Design the lid over the electronics of a palm-sized quadcopter, seated at z = 19 mm (ground z = 0) on a 35.2 × 32.6 mm bay with four hollow arms, 7.5 mm wide, that run at 45° to motors 32 mm from the centre. The 6 mm motor cans end at z = 24, but for a neck round the shaft, 2.6 mm across, that ends at z = 24.4; they must be kept down, centred and cooled by the propellers' downwash; the propeller hubs, 3 mm across, start at z = 25.3. It also holds down a board whose top is at z = 14.4, with free lands at x = ±10.5 beside the edges at y = ±14.5, two of them, at (-10.5, -14.5) and (10.5, 14.5), cut by a locating notch 1.3 mm wide and 0.85 mm deep, takes four 1.4 mm screws that rise through frame bosses ending at z = 15.6, radius 24, and reach z = 19.5, and passes infrared echoes from all sides to a receiver at the board's centre while the board's lamps shine through; 200,000 are needed a year.

Light has to pass and scatter, so the lid is moulded in milky PP with a 0.8 mm skin. Its middle is a conical dish at 24° with a 5.6 mm eye, which scatters echoes from every side down to the receiver.

A collar over each motor centres the can's top and stops it after 0.15 mm of play. The collar ends at 24.95 mm, 0.35 mm under the propeller's hub. A 4 mm slot across it passes the shaft and the can's 2.6 mm neck, and opens the can's top and sides to the downwash.

Four bosses stand on the frame's bosses and give the screws 3.9 mm of reach in 1.1 mm pilots. Four fingers, tied to the wall, come down to 14.4 mm and hold the board; the two over its notches catch only the 0.3 mm behind the notch. That is too little once the board shifts in its play: the fingers must move 0.3 mm inward, to catch 0.6 mm there. All of it draws up and down.

CAD program (CadQuery, mm):

```python
"""Canopy."""

import cadquery as cq
from math import cos, radians, sin, sqrt, tan

ARMS = (135, 45, 315, 225)  # rotors 1 to 4
DRAFT = 1
DECK_Z = 19
ARM_Z = 12.7
ARM_W, FLANK_R = 7.5, 8
TUB = (35.2, 32.6)
BAY_WALL = 1.3  # also the arms' floors
ARM_FLOOR_Z = ARM_Z + BAY_WALL
ARM_BOSS_Z = ARM_FLOOR_Z + 1.6
POD_D = 8.3
LEDGE_X = 10.5
CANOPY_Z, CROWN_Z, SKIN = 22.2, 25.6, 0.8
CROWN_R, EYE_R = 10.5, 2.8
COLLAR_VENT_W, COLLAR_VENT_Z = 4, 20.2
ARM_SCREW_R = 24
MOTOR_R = 32
MOTOR_L = 15
MOTOR_Z = 9
MOTOR_TOP, MOTOR_PLAY = MOTOR_Z + MOTOR_L, 0.15
PROP_Z = 28
BOARD, BOARD_T, BOARD_Z = (31.6, 29), 0.8, 13.6
BOARD_TOP = BOARD_Z + BOARD_T
TUB_PILOT_D = 1.1


def up(z):
    """A level sketch plane whose extrusions rise."""
    return cq.Workplane("XY", origin=(0, 0, z))


def down(z):
    """A level sketch plane whose extrusions fall; its y runs the other way."""
    return cq.Workplane(cq.Plane(origin=(0, 0, z), xDir=(1, 0, 0), normal=(0, 0, -1)))


def polar(r, angle):
    return r * cos(radians(angle)), r * sin(radians(angle))


ARM_SCREWS = [polar(ARM_SCREW_R, a) for a in ARMS]
MOTORS = [polar(MOTOR_R, a) for a in ARMS]
LEDGES = [(sx * LEDGE_X, sy) for sx in (-1, 1) for sy in (-1, 1)]


def deck_outline(inset=0):
    """The X that frame and canopy share: the board's bay, flowing into four arms."""
    x, y = TUB[0] / 2 - inset, TUB[1] / 2 - inset
    arm = (ARM_W / 2 - inset) * sqrt(2)  # half the arm's width, measured along x or y
    motor = MOTOR_R / sqrt(2)
    t = (FLANK_R + inset) * tan(radians(22.5))  # from a flank's corner to the ends of its arc
    k = t / sqrt(2)
    # One arm, counterclockwise: the ends of a line and of an arc by turns
    right = [
        (x, x - arm - t),
        (x + k, x - arm + k),
        (motor + arm / 2, motor - arm / 2),
        (motor - arm / 2, motor + arm / 2),
        (y - arm + k, y + k),
        (y - arm - t, y),
    ]
    half = right + [(-px, py) for px, py in reversed(right)]
    points = half + [(-px, -py) for px, py in half]
    plan = up(DECK_Z).moveTo(*points[-1])
    for line_end, arc_end in zip(points[::2], points[1::2]):
        plan = plan.lineTo(*line_end).tangentArcPoint(arc_end, relative=False)
    return plan.close()


def canopy_body(inset=0):
    """The canopy's outer body, or with an inset the room inside it."""
    dish = 24  # degrees; the milky crown scatters the rim sensors' echoes from all sides onto their receiver
    deck = (
        deck_outline(inset)
        .extrude(CANOPY_Z - DECK_Z - inset, taper=3)
        .faces(">Z")
        .edges()
        .fillet(2.2 - inset)
    )
    top = CROWN_Z + 0.6 - 1.25 * inset
    bottom = top - (CROWN_R - EYE_R + 1) * tan(radians(dish))
    profile = (
        cq.Sketch()
        .polygon(
            [
                (0, DECK_Z),
                (14.2 - 0.4 * inset, DECK_Z),
                (14.2 - 0.4 * inset, CANOPY_Z - 0.3 - inset),
                (CROWN_R - 0.2 * inset, top),
                (EYE_R - 1, bottom),
                (0, bottom),
                (0, DECK_Z),
            ]
        )
        .vertices(">Y")
        .fillet(2.5 - inset)
    )
    crown = cq.Workplane("XZ").placeSketch(profile).revolve(360, (0, 0), (0, 1))
    # they centre the motors' tops and keep the cans in their pods
    collars = (
        up(DECK_Z)
        .pushPoints(MOTORS)
        .circle(POD_D / 2 - 1.2 * inset)
        .extrude(MOTOR_TOP + MOTOR_PLAY + SKIN - inset - DECK_Z, taper=DRAFT)
    )
    if not inset:
        collars = collars.faces(">Z").edges().fillet(SKIN)
    return deck.union(crown).union(collars)


def collar_vents():
    """A slot across each collar passes the shaft, and lays the can's top and both its sides open to the downwash."""
    return (
        down(PROP_Z)
        .polarArray(MOTOR_R, 45, 360, 4)
        .rect(COLLAR_VENT_W + 2 * (PROP_Z - COLLAR_VENT_Z) * tan(radians(2)), POD_D + 2)
        .extrude(PROP_Z - COLLAR_VENT_Z, taper=2)
    )


def make_canopy():
    canopy = (
        canopy_body()
        .cut(canopy_body(SKIN))
        .cut(collar_vents())
        .cut(up(DECK_Z).circle(EYE_R).extrude(10))
    )

    # Screw bosses, which stand on those of the arms
    bosses = (
        down(CANOPY_Z - SKIN / 2)
        .pushPoints(ARM_SCREWS)
        .circle(1.5)
        .extrude(CANOPY_Z - SKIN / 2 - ARM_BOSS_Z, taper=DRAFT / 2)
    )
    canopy = canopy.union(bosses)
    pilot = cq.Solid.makeCone(TUB_PILOT_D / 2, TUB_PILOT_D / 2 - 0.06, CANOPY_Z - SKIN - ARM_BOSS_Z)
    lead_in = cq.Solid.makeCone(TUB_PILOT_D / 2 + 0.2, TUB_PILOT_D / 2 - 0.02, 0.3)
    for cone in (pilot, lead_in):
        canopy = canopy.cut(
            up(ARM_BOSS_Z).pushPoints(ARM_SCREWS).eachpoint(lambda loc: cone.moved(loc), True)
        )

    # Fingers that enter the bay and hold the board down on its ledges, each tied to the wall
    fingers = (
        down(CANOPY_Z - SKIN)
        .pushPoints([(x, s * (BOARD[1] / 2 - 0.4)) for x, s in LEDGES])
        .rect(1.1, 1.6)
        .extrude(CANOPY_Z - SKIN - BOARD_TOP, taper=DRAFT / 2)
    )
    ties = (
        up(DECK_Z)
        .pushPoints([(x, s * (BOARD[1] / 2 + 1.4)) for x, s in LEDGES])
        .rect(0.9, 3)
        .extrude(CANOPY_Z - SKIN - DECK_Z)
        .intersect(canopy_body(SKIN / 2))
    )
    return canopy.union(fingers).union(ties)


result = make_canopy()
```
